- Keeps dust and oil mist out where a removable cover's end wall faces a fixed step on a robot's forearm.
- Datum: the rim where the cover seats; depth runs outward from it, widths from the centre line.
- Both walls leave a U-shaped way for a motor. The cover's is ±39 at the rim, ±38.5 at depth 10, then slopes in to ±30 at its floor, depth 18.5. The step's is the same, but nowhere wider than ±38.
- The gap between the walls is 1.1 mm at the rim, 1.7 at depth 20 and about 2.2 at depth 23.5.
- The cover's wall is ±50 wide at the rim and ±49 at depth 20, then narrows. Its upright corners have 5 mm radii.
- The cover slides on parallel to the step, and is taken off for service.
- Two rubber plugs, 11 mm across, lie flush in the step at ±40, depth 20. They close the ways to two wrist bolts.
- 1,500 needed per year.

Because the gap widens from 1.1 to about 2.2 mm, the seal has to be soft enough to take very different squeezes. I use self-adhesive closed-cell NBR sponge, 2 mm thick, which also stands the oil. Solid NBR, with a modulus of about 4 MPa, would grip the cover as it slides on: on the legs' 210 mm² of contact, a mean squeeze of 30 % takes some 250 N, and dry rubber drags with nearly as much. Sponge needs about a tenth of that. At the rim it is squeezed by nearly half, at depth 20 by about 15 %. It just loses touch at its outermost edge, but the inner part of the web still seals.

The shape is a U that follows the motor's way, so a steel-rule die cuts it in one stroke with no joints. The legs are 9 mm wide, from ±39 to ±48. Their inner 6 mm at the rim, and 5 mm at depth 20, lie against the flat of the cover's wall; the rest runs out under its rounded corners. The web across the floor is 5 mm wide; further out, the gap is too wide for it to touch.

The adhesive holds it to the fixed step. Loose, it would be dragged along when the cover slides on. Its corners lie partly over the two plugs, so whoever undoes those wrist bolts peels it off and sticks on a new one.

The part in CadQuery (millimetres):

```python
"""Step seal. The rim is at x = -82 and depth runs toward -x; widths are along y, from the centre line, and the thickness along z."""

import cadquery as cq

ROOT_RIM = -82
STEP_NOTCH = [(-100.5, 30), (-92, 38.5)]  # half of the motor's way in the cover's wall
STEP_NOTCH_R = 3
STEP_SEAL = [*STEP_NOTCH, (ROOT_RIM, 39), (ROOT_RIM, 48), (-101, 48), (-105.5, 32)]
STEP_SEAL_T = 2


def mirrored(points):
    """The points, then their images across the first axis."""
    return [*points, *[(x, -y) for x, y in reversed(points)]]


result = (
    cq.Workplane("XY")
    .polyline(mirrored(STEP_SEAL))
    .close()
    .extrude(STEP_SEAL_T)
    .edges("|Z")
    .edges(cq.selectors.BoxSelector((-101, -39, 0), (-91, 39, STEP_SEAL_T)))
    .fillet(STEP_NOTCH_R)
)
```
